Screwed by hand under an oil-mist lubricator, this bowl holds at least 30 ml of mineral oil, whose level is read through windows in a jacket round it, at 8 bar in use, 15 bar if the regulator sticks, and 0 to 45 °C. Measured down from the body's ceiling, which stops its top edge, a 31.4 mm bore with a 28.5 x 1.5 mm O-ring at 2 mm reaches to 3.8 mm, an M34 x 1.5 thread runs from 4.8 to 13 mm, and a 6.5 mm strainer, 7.5 mm off the axis, ends at 73 mm. The jacket's foot lies at 74 mm, with a 35.6 mm bore and two catches 1.2 mm high that reach in to 34.2 mm across; it must snap on and let the bowl turn, the width available is 42 mm, and 50,000 are needed a year.

At 15 bar the 31.4 mm seal bore gives 1.5 × 774 = 1,160 N on the thread. The level must be visible, so the bowl is moulded in clear polycarbonate in a polished tool, with side slides for the thread and barb.

The wall is 3 mm near the floor and 3.6 mm below the thread. Hoop stress is 1.5 × 12.3 / 3 = 6 MPa at 15 bar, and about half that in daily use. The bore narrows from 27 to 24.4 mm, 1° per side, to release the long core, and still holds about 36 ml above the floor's curve. That floor is 3.6 mm thick, with 4 and 6 mm rounds inside to avoid sharp, stressed corners.

The thinnest place is the O-ring groove, with 1.1 mm left; the body's bore surrounds the rims beside it 0.15 mm away. A 35 mm barb overlaps the jacket's catches by 0.4 mm. Below it, a 41 mm grip with eight flutes gives the hand a hold.

The model, in CadQuery:

```python
"""Oil bowl, upright. Heights count up from the top of its grip, 74 mm below the body's ceiling;
only CEILING, COLLAR_END and BOWL_Z count from the lubricator's port axis, 19 mm above that ceiling."""

from math import radians, tan
import cadquery as cq

DRAFT, DEEP_DRAFT = 0.6, 1  # degrees
PLAY = 0.2  # between mouldings
EDGE = 0.3
THREAD_START = 0.7
GLAND = 1.15
BOWL_THREAD = 34
CEILING = -19
COLLAR_END = -32
BOWL_SEAL_D = 31.4
BOWL_SEAL_AT = 2
BOWL_NOSE = 5
SEAL_GROOVE_W = 2
BOWL_Z, GRIP_R, GRIP_H, FLUTES, FLUTE_R, FLUTE_DEPTH = -93, 20.5, 12, 8, 22, 1
BOWL_BORE_R, BOWL_WALL, BOWL_FLOOR, BOWL_FLOOR_T = 13.5, 3, -4, 3.6
BOWL_H = CEILING - BOWL_Z
BARB_R = 17.5
CATCH_R = 17.1
CATCH_H = 1.2


def lean(height, angle=DRAFT):
    """What the draft takes off a wall of this height."""
    return abs(height) * tan(radians(angle))


def revolved(profile):
    """Revolves (radius, height) points about the Z axis; a third number rounds that corner."""
    points = [point[:2] for point in profile]
    section = cq.Sketch().polygon(points + points[:1])
    for r, z, radius in (point for point in profile if len(point) == 3):
        section = section.reset().vertices(cq.selectors.NearestToPointSelector((r, z, 0))).fillet(radius)
    return cq.Workplane("XZ").placeSketch(section.reset()).revolve(360, (0, 0, 0), (0, 1, 0))


def grooved(d, root_d, middle, width):
    """The four corners of a groove, rising."""
    low, high = middle - width / 2, middle + width / 2
    return [(d / 2, low), (root_d / 2, low), (root_d / 2, high), (d / 2, high)]


r, nose, run_out = BOWL_THREAD / 2, (BOWL_SEAL_D - 0.3) / 2, COLLAR_END - BOWL_Z - 1
bore, under, groove, barb = BOWL_BORE_R - lean(BOWL_H, DEEP_DRAFT), BOWL_FLOOR - BOWL_FLOOR_T, CATCH_R - PLAY, CATCH_H + PLAY
bowl = revolved([(0, under), (8, under, 3), (13.8, -2.2, 2), (BARB_R - PLAY, -2.2, 1), (BARB_R, -GRIP_H), (GRIP_R - lean(GRIP_H), -GRIP_H, 0.5), (GRIP_R, 0),
                 (groove, 0), (groove, barb), (BARB_R, barb), (BARB_R, barb + EDGE), (groove, barb + 1.3), (bore + BOWL_WALL, barb + 2), (r - PLAY, run_out - 1), (r, run_out),
                 (r, BOWL_H - BOWL_NOSE), (nose, BOWL_H - BOWL_NOSE + THREAD_START), *grooved(2 * nose, BOWL_SEAL_D - 2 * GLAND, BOWL_H - BOWL_SEAL_AT, SEAL_GROOVE_W),
                 (nose, BOWL_H - EDGE), (nose - EDGE, BOWL_H), (BOWL_BORE_R, BOWL_H), (bore, 1.5, 6), (6.8, BOWL_FLOOR, 4), (0, BOWL_FLOOR)])

flute = revolved([(0, -GRIP_H), (FLUTE_R + lean(GRIP_H), -GRIP_H), (FLUTE_R, -2.5), (FLUTE_R - 2, -0.5), (0, -0.5)])
flute = flute.translate((GRIP_R - FLUTE_DEPTH + FLUTE_R, 0, 0))
for i in range(FLUTES):
    bowl = bowl.cut(flute.rotate((0, 0, 0), (0, 0, 1), (i + 0.5) * 360 / FLUTES))

result = bowl
```
